Design the window of a blue signal light on a warehouse robot's flank. It lets the light out, closes the opening against dust and carries the circuit board behind it. We need 300 a year.

The wall is 3 mm painted steel sheet. Its opening is 122.4 mm long and 20.4 mm wide with fully round ends. Nothing may show on the outside except the window itself, and it must not stand more than 2 mm proud, as people and pallets brush past.

The board is 40 × 110 × 1.6 mm, centred on the opening. It has two 3.2 mm holes, at 15 mm across and 40 mm along from the middle, on opposite corners: top right and bottom left, seen from outside with the opening upright. Its diodes are up to 3 mm tall, within 18 × 100 mm. There is 20 mm of room behind the wall.

Cast acrylic passes the light and mills cleanly, and 300 a year do not pay for a mould.

The front is a round-ended bar of 122 × 20 mm, which leaves 0.2 mm all round in the opening. It is 4 mm tall, so it stands 1 mm proud of the sheet. Behind the wall a flange of 132 × 42 mm gives 4.8 mm at the ends and 10.8 mm at the sides for glue, so no screw shows outside.

The flange is 9 mm thick. A pocket 4 mm deep and 20 × 102 mm in its back is there for the diodes, and the board lies flat over it. The pocket's corners have a radius of 2 mm, which clears the corners of the diodes' 18 × 100 mm by 0.6 mm. A radius of 5 mm would cut 0.7 mm into them, and a diode there would hold the board off. Two M3 holes beside the pocket take the board's screws. They come out under the steel sheet, so they stay hidden.

The model, in build123d:

```python
"""Short lens."""

from build123d import *

SHEET = 3  # thickness of the wall
LENS_W = 20
SHORT_LENS = 122
LENS_T = 9
LENS_RISE = SHEET + 1
LENS_FLANGE = (42, 10, 5)  # width, length beyond the window, corner
LENS_POCKET = (20, 102, 2, 4)  # room for the diodes, into their field's corners: width, length, corner, depth
LIGHT_BOARD_HOLES = [(-15, -40), (15, 40)]
UP = (0, 0, 1)
RIGHT = (1, 0, 0)
BACK = (0, 1, 0)
CUT = Mode.SUBTRACT
ON = (Align.CENTER, Align.CENTER, Align.MIN)


def seat(point, axis=UP):
    """A place on a face; its z is the axis that points out of the face."""
    across = (1, 0, 0) if axis[2] or not axis[1] and not axis[0] else (-axis[1], axis[0], 0)
    return Location(Plane(point, x_dir=across, z_dir=axis))


def span(centre, size):
    return centre - size / 2, centre + size / 2


def outline(points, radius=0):
    """A sketch through corners (u, v), or (u, v, radius of that corner)."""
    with BuildSketch() as sketch:
        with BuildLine():
            Polyline(*[p[:2] for p in points], close=True)
        make_face()
        for p in points:
            if r := p[2] if len(p) > 2 else radius:
                fillet(sketch.vertices().sort_by_distance((*p[:2], 0))[0], r)
    return sketch.sketch


def rounded(u, v, radius=0):
    return outline([(u[0], v[0]), (u[1], v[0]), (u[1], v[1]), (u[0], v[1])], radius)


def prism(sketch, axis, reach, mode=Mode.ADD):
    """Extrudes a sketch along "x" (its u, v are y, z), "y" (x, z) or "z" (x, y) between two coordinates."""
    plane = {"x": Plane.YZ.offset(reach[0]), "y": Plane.XZ.offset(-reach[0]), "z": Plane.XY.offset(reach[0])}[axis]
    extrude(plane * sketch, amount=reach[1] - reach[0], dir={"x": RIGHT, "y": BACK, "z": UP}[axis], mode=mode)


def drill(places, d, depth, start=0):
    """Holes into the face of each seat, from start below it."""
    with Locations(*[p * Pos(0, 0, -start - depth) for p in places]):
        Cylinder(d / 2, depth, align=ON, mode=CUT)


def lens_outline(length, play=0):
    with BuildSketch() as sketch:
        SlotOverall(length + play, LENS_W + play, rotation=90)
    return sketch.sketch


length = SHORT_LENS

with BuildPart() as part:
    prism(rounded(span(0, LENS_FLANGE[0]), span(0, length + LENS_FLANGE[1]), LENS_FLANGE[2]), "z", (-LENS_T, 0))
    prism(lens_outline(length), "z", (0, LENS_RISE))
    prism(rounded(span(0, LENS_POCKET[0]), span(0, LENS_POCKET[1]), LENS_POCKET[2]), "z", (-LENS_T, LENS_POCKET[3] - LENS_T), CUT)
    drill([seat((x, y, 0)) for x, y in LIGHT_BOARD_HOLES], 3, LENS_T)

result = part.part
```
